- Closes the open underside of a drone's front arm, protects the wires and carries a lamp lens. The same part must fit left and right arms.
- Datum: x from the hinge axis toward the motor; heights above the ground.
- Arm: walls 1.2 mm thick, edges at height 53. Half width 6.8 mm at x 0, falling to 6.2 mm at x 94.4.
- Hinge knuckle: 14.4 mm across at x 0. Motor pod: 25 mm across at x 94.4.
- Wires leave through one side wall, between x 8 and 14.
- Screw bosses in the arm: x 20 and 66, ends at height 51.4, for 1.7 mm screws with heads up to 3.3 mm.
- Lamp lens: x 30 to 59, rim at height 52, full width, light downward and sideways.
- A folded leg passes below; stay above height 47.
- The arm flexes under 4.5 N of thrust at the motor.
- 100,000 a year.

One part for both hands means one tool, so I make the cover symmetrical about the arm's centreline. It is a shallow PC-ABS trough whose bevelled underside lies at height 48.6, clear of the leg.

A lip 1 mm thick rises 1.5 mm inside the arm's walls, with about 0.2 to 0.4 mm of room, and locates the cover sideways. It starts at x 15, just past the wires' exit, so either arm can use it. The near end is at x 7.8, 0.6 mm from the knuckle; the far end is hollowed to follow the round pod with 0.05 to 0.2 mm of room.

Between x 30 and 59 everything below height 52 is cut away for the lens. Only two narrow strips join the ends there, so I leave the thrust to the arm and don't count on the cover for strength.

The screw heads sink into two wells, 3.7 mm wide, and bear on 1.2 mm of plastic against the bosses. Everything draws straight up or down, without slides.

The part in build123d (millimetres):

```python
"""Front arm cover."""

import math
from build123d import *

WALL, THIN = 1.2, 1.0
DRAFT = 1.0
SMALL = (1.35, 1.9, 3.7, 3.6)
MOTOR_X, MOTOR_Y = 126, 99
HINGE_X = 33.5
FRONT_HINGE_Y = -80
FRONT_REACH = math.hypot(MOTOR_X - HINGE_X, MOTOR_Y + FRONT_HINGE_Y)
POD_D = 25
FRONT_SEAM_Z = 53
FRONT_HALF = (6.8, 6.2)
FRONT_KEEL_Z = 48.6
COVER_START, COVER_SCREWS, WIRE_NOTCH = 7.8, (20, 66), (8, 14)  # along the arm
LAMP_SPAN, LAMP_Z = (30, 59), (47.6, 52)
FRONT_SCREW_Z = FRONT_KEEL_Z + 2.8


def outline(points, inset=0.0):
    """A face through corners (x, y) or (x, y, radius), set in all round."""
    spots = [Vector(p[0], p[1]) for p in points]
    turn = math.copysign(1, sum(a.cross(b).Z for a, b in zip(spots, spots[1:] + spots[:1])))
    corners = []
    for k, spot in enumerate(spots):
        u, v = (spot - spots[k - 1]).normalized(), (spots[(k + 1) % len(spots)] - spot).normalized()
        m, n = Vector(-u.Y, u.X) * turn, Vector(-v.Y, v.X) * turn
        radius = max(points[k][2] - math.copysign(1, u.cross(v).Z * turn) * inset, 0.5) if len(points[k]) > 2 else 0
        corners.append((spot + (m + n) * (inset / (1 + m.dot(n))), radius))
    with BuildSketch() as sketch:
        Polygon(*[(c.X, c.Y) for c, _ in corners[::int(turn)]], align=None)
        for corner, radius in corners:
            if radius:
                fillet(sketch.vertices().sort_by_distance(corner)[0], radius)
    return sketch.face()


def both(half):
    """A whole outline from its half on +x."""
    return [*half, *[(-p[0], *p[1:]) for p in reversed(half)]]


def rect(x0, x1, y0, y1, r=0):
    return [(x, y, r) if r else (x, y) for x, y in ((x0, y0), (x1, y0), (x1, y1), (x0, y1))]


def prism(face, z0, z1, taper=0.0, at=None):
    """A face extruded from z0 to z1; it narrows that way by the draft angle, and has its true size at z0, or at the height given."""
    solid = Solid.extrude(face.moved(Pos(0, 0, z0)), (0, 0, z1 - z0))
    if taper:
        sides = [f for f in solid.faces() if abs(f.normal_at().Z) < 0.5]
        solid = solid.draft(sides, Plane.XY.offset(z0 if at is None else at), math.copysign(1, z1 - z0) * taper)
    return solid


def block(x0, x1, y0, y1, z0, z1, taper=0.0, r=0, at=None):
    return prism(outline(rect(x0, x1, y0, y1, r)), z0, z1, taper, at)


def post(x, y, z0, z1, d, taper=0.0):
    """A round post or hole, d across at z0, narrowing toward z1."""
    foot, height = Plane((x, y, z0), x_dir=(0.6, 0.8, 0), z_dir=(0, 0, z1 - z0)), abs(z1 - z0)
    if taper:
        return Solid.make_cone(d / 2, d / 2 - height * math.tan(math.radians(taper)), height, foot)
    return Solid.make_cylinder(d / 2, height, foot)


def cut(*tools):
    add(tools, mode=Mode.SUBTRACT)


def between(ends, share):
    return ends[0] + (ends[1] - ends[0]) * share


def screw_well(x, y, skin, top, screw, draft=DRAFT):
    """A hollow pillar from the outer skin, in which a screw's head lies one wall short of the top."""
    way = math.copysign(1, top - skin)
    add(post(x, y, top, skin + way * 0.5, screw[2] + 2 * THIN, -draft))
    cut(post(x, y, top - way * WALL, skin - way, screw[2], -draft), post(x, y, skin, top + way, screw[1]))


def beam(sections):
    """A straight loft between two (x, outline in y and z) sections."""
    return Solid.make_loft([face.outer_wire().moved(Plane.YZ.offset(x).location) for x, face in sections], True)


def front_keel(start, end, top=FRONT_SEAM_Z, low=FRONT_KEEL_Z, proud=0.0, inset=0.0):
    """The bevelled underside of a front arm."""
    sections = []
    for x in (start, end):
        half = between(FRONT_HALF, x / FRONT_REACH) + proud
        sections.append((x, outline(both([(half - 0.42 * (FRONT_SEAM_Z - low), low, 1), (half - 0.42 * (FRONT_SEAM_Z - top), top)]), inset)))
    return beam(sections)


def tapered_plan(halves, reach, start, end, less):
    return outline([(x, v * (between(halves, x / reach) - less)) for x, v in ((start, -1), (end, -1), (end, 1), (start, 1))])


end = FRONT_REACH - POD_D / 2
with BuildPart() as cover:
    add(front_keel(COVER_START, FRONT_REACH - 8))
    add(prism(tapered_plan(FRONT_HALF, FRONT_REACH, WIRE_NOTCH[1] + 1, end - 1, WALL + 0.4), FRONT_SEAM_Z - 1, FRONT_SEAM_Z + 1.5))
    cut(prism(tapered_plan(FRONT_HALF, FRONT_REACH, COVER_START + WALL, FRONT_REACH, WALL + 0.4 + THIN), FRONT_SEAM_Z + 2, FRONT_KEEL_Z + WALL, 2))
    cut(post(FRONT_REACH, 0, FRONT_KEEL_Z - 1, FRONT_SEAM_Z + 3, POD_D + 0.3, DRAFT), block(*LAMP_SPAN, -9, 9, FRONT_KEEL_Z - 1, LAMP_Z[1]))
    for x in COVER_SCREWS:
        screw_well(x, 0, FRONT_KEEL_Z, FRONT_SCREW_Z, SMALL)

result = cover.part
```
